Two of these plug the ends of a clear plastic electronics tube in sea water at 1.0 MPa, 1,200 a year, and they must come out by hand for repairs. The tube is 114.3 mm outside; from its end inward it has a groove for a 2.6 mm locking cord at 3 to 5.8 mm, a smooth seat of 104.1 mm bore from 7.4 to 20.1 mm, and beyond that a bore of 101.6 mm. A flat cap is screwed on outside by six M3 on a 108 mm circle, and its cable fittings need an 83 mm opening; inside, four M3 rods on a 94 mm circle carry the electronics tray, and lightness counts, since every gram must be floated.

The flange is a lip that rests on the tube's end and a piston, 103.95 mm across and 19.1 long, that fills the seat. It is turned from thick-walled 6061 tube, which wastes less than solid bar, and anodised.

Two radial O-rings of 2.62 mm section sit in grooves that squeeze them by 21 %; the second is a reserve. A groove nearer the lip meets the tube's own, so the cord locks both. A third O-ring in the outer face seals the cap.

The bore is 88 mm, and between its ends it is opened to 96 mm to save weight. That leaves 2 mm under the first O-ring: 1.0 x 50/2 = 25 MPa, far below yield.

The cap's screws lie outside the piston, so their threads go right through the 7.9 mm lip. The rods' threads sit in the land left at the inner end. A tab, 2.8 mm proud of the tube, gives a tool something to pry on.

The part in build123d (millimetres):

```python
"""Electronics flange. The cap lies on z = 0 and the piston points up, so the tube's end is at z = 7.9.

MAIN is this flange; POD is a smaller one, for the camera housings, that the same code can draw.
"""

import math
from types import SimpleNamespace as Sizes
from build123d import *

MAIN = Sizes(od=114.3, bore=101.6, length=300, piston=103.95, piston_l=19.1, lip=7.9, inner=88, cap=10, circle=108, screw=3, clock=30, tab=28,
             cord=3, grooves=(7.5, 13), groove_w=3.5, section=2.62, face_d=94.9, mounts=4, mount_circle=94, relief=96, dish=5)
POD = Sizes(od=58, bore=50, length=150, piston=50.95, piston_l=15.5, lip=6, inner=37, cap=6.4, circle=50.8, screw=2, clock=0, tab=12,
            cord=2.5, grooves=(6.8, 10.8), groove_w=2.4, section=1.78, face_d=41, mounts=2, mount_circle=43, relief=45)
TAB_H, TAB_ROOT_R = 2.8, 3.5
SEAT_PLAY = 0.15
SQUEEZE = 0.21
CORD_GROOVE = 2.8
MOUNT_DEPTH = 7
RELIEF_LANDS = (4, 5.5)  # for buoyancy, each flange's bore is turned out between these
KEY = Sizes(d=2, length=6, press=1.98, sunk=4, hole=4.5, r=28.4, slot=2.05, depth=2.3)  # a pin in the camera flange's tab clocks it in the tube
UP, DOWN = (Align.CENTER, Align.CENTER, Align.MIN), (Align.CENTER, Align.CENTER, Align.MAX)


def polar(radius, angle):
    return radius * math.cos(math.radians(angle)), radius * math.sin(math.radians(angle))


def mirrored(half, axis="x"):
    """A whole outline from its half; the other half lies at -x or -y."""
    return half + [(-x, y, *r) if axis == "x" else (x, -y, *r) for x, y, *r in reversed(half)]


def outline(corners):
    """A face through corners (x, y, radius)."""
    spans = []
    for before, (x, y, *radius), after in zip(corners[-1:] + corners[:-1], corners, corners[1:] + corners[:1]):
        corner, r = Vector(x, y), sum(radius)
        a, b = ((Vector(*p[:2]) - corner).normalized() for p in (before, after))
        half = math.radians(a.get_angle(b)) / 2
        spans.append((corner + a * (r / math.tan(half)), corner + (a + b).normalized() * (r / math.sin(half) - r), corner + b * (r / math.tan(half))) if r else (corner,))
    edges = []
    for span, following in zip(spans, spans[1:] + spans[:1]):
        edges += [Edge.make_three_point_arc(*span)] if len(span) > 1 else []
        edges.append(Edge.make_line(span[-1], following[0]))
    face = Face(Wire(edges))
    return face if face.normal_at().Z > 0 else -face


def turned(profile):
    """The section (radius, z) of a round piece, ready to revolve about z."""
    return Plane.XZ * outline(profile)


def seat_r(h):
    return (h.piston + SEAT_PLAY) / 2


def gland(h):
    """The depth that leaves an O-ring its squeeze."""
    return round(h.section * (1 - SQUEEZE), 2)


def face_groove(h):
    middle = (h.face_d + h.section) / 2
    return middle - h.groove_w / 2, middle + h.groove_w / 2


def piston_grooves(h):
    """(from, to, floor radius): the locking cord, then the two radial seals."""
    return [(h.lip + h.cord, h.lip + h.cord + CORD_GROOVE, seat_r(h) - CORD_GROOVE / 2)] + [(h.lip + z, h.lip + z + h.groove_w, seat_r(h) - gland(h)) for z in h.grooves]


def flange_relief(h):
    """(from, to, radius)"""
    return RELIEF_LANDS[0], h.lip + h.piston_l - RELIEF_LANDS[1], h.relief / 2


def cap_screws(h):
    return [polar(h.circle / 2, h.clock + 60 * k) for k in range(6)]


def mount_holes(h):
    return [polar(h.mount_circle / 2, 90 + 360 / h.mounts * k) for k in range(h.mounts)]


def rim(h):
    """The lip's outline: the tube's circle, with a tab to pry the flange off by."""
    with BuildSketch() as plan:
        Circle(h.od / 2 + TAB_H)
        add(outline(mirrored([(h.od / 2 - 10, h.tab / 2 + 8), (h.od / 2 + 5, h.tab / 2 - 3)], "y")), mode=Mode.INTERSECT)
        Circle(h.od / 2)
        fillet([v for v in plan.vertices() if abs(math.hypot(v.X, v.Y) - h.od / 2) < 0.01 and v.X > 0 and abs(v.Y) > 1], TAB_ROOT_R)
    return plan.sketch


def cap_thread(h):
    """Through the lip where the screw clears the piston, else blind."""
    return h.lip if h.circle - h.screw > h.piston else h.lip - 1.2


h = MAIN

end, (low, high) = h.lip + h.piston_l, face_groove(h)
with BuildPart() as part:
    extrude(rim(h), amount=h.lip)
    revolve(turned([(0, h.lip), (h.piston / 2, h.lip), (h.piston / 2, end - 1.2), (h.piston / 2 - 0.6, end), (0, end)]), Axis.Z)
    Hole(h.inner / 2)
    start, stop, radius = flange_relief(h)
    with Locations((0, 0, start)):
        Cylinder(radius, stop - start, align=UP, mode=Mode.SUBTRACT)
    for start, stop, floor in piston_grooves(h):
        revolve(turned([(floor, start), (h.od, start), (h.od, stop), (floor, stop)]), Axis.Z, mode=Mode.SUBTRACT)
    revolve(turned([(low, 0), (high, 0), (high, gland(h)), (low, gland(h))]), Axis.Z, mode=Mode.SUBTRACT)
    with Locations(*cap_screws(h)):
        Cylinder(h.screw / 2, cap_thread(h), align=UP, mode=Mode.SUBTRACT)
    for x, y in mount_holes(h):
        with Locations((x, y, end)):
            Cylinder(3 / 2, MOUNT_DEPTH, align=DOWN, mode=Mode.SUBTRACT)  # M3
    if h is POD:
        with Locations((KEY.r, 0, h.lip)):
            Cylinder(KEY.press / 2, KEY.hole, align=DOWN, mode=Mode.SUBTRACT)

result = part.part
```
